- Fixed axle on which a cross trainer's flywheel turns. It can be shifted to tension the belt and is then locked.
- Datum: the middle of the axle.
- Two 6000 bearings (10 mm bore, 8 mm wide) have their inner faces 32 mm either side of the datum. Their inner rings must be held there.
- Two steel plates, 3 mm thick, with inner faces 43 mm from the datum, hold the axle in open slots 10.5 mm wide. Loose spacers fill the gap to the bearings.
- Outside each plate a tensioning eye, 3 mm thick with a 10.5 mm hole, slips over the axle.
- The wheel's bore is 18 mm.
- Belt pull: up to 1,000 N, 24 mm to one side of the datum.
- The cover's inner faces are 60 mm from the datum.
- 30,000 a year, dry.

Everything on this axle is stacked and clamped, so it needs two shoulders and two threads. The middle is 12 mm across and steps down to 10 mm at 32 mm either side. Each step stops a bearing's inner ring, and a nut outside the eye clamps ring, spacer, plate and eye against it.

The M10 x 1 threads cover the last 12 mm and start 46.5 mm out, just beyond the plates, so the slots bear on plain steel. The axle is 117 mm long and stays 1.5 mm inside the cover at each end.

The plate on the belt's side carries about 770 N, 8.5 mm from the bearing's middle. That is 6.5 N m, or 67 MPa in the 10 mm shank, which C45 takes easily. The axle is turned from 12 mm bar, so the middle needs no cut, and is then blackened.

CAD program (CadQuery, mm):

```python
"""Flywheel axle."""

import cadquery as cq

SMALL_BEARING = (10, 26, 8)
WHEEL_HUB = 40
WHEEL_AXLE_D = 12
WHEEL_AXLE_END = 58.5

r, end, shoulder = SMALL_BEARING[0] / 2, WHEEL_AXLE_END, WHEEL_HUB - SMALL_BEARING[2]

result = (
    cq.Workplane("XY")
    .circle(WHEEL_AXLE_D / 2)
    .extrude(shoulder, both=True)
    .union(cq.Workplane("XY").circle(r).extrude(end, both=True).faces("<Z or >Z").edges().chamfer(1))
)
```
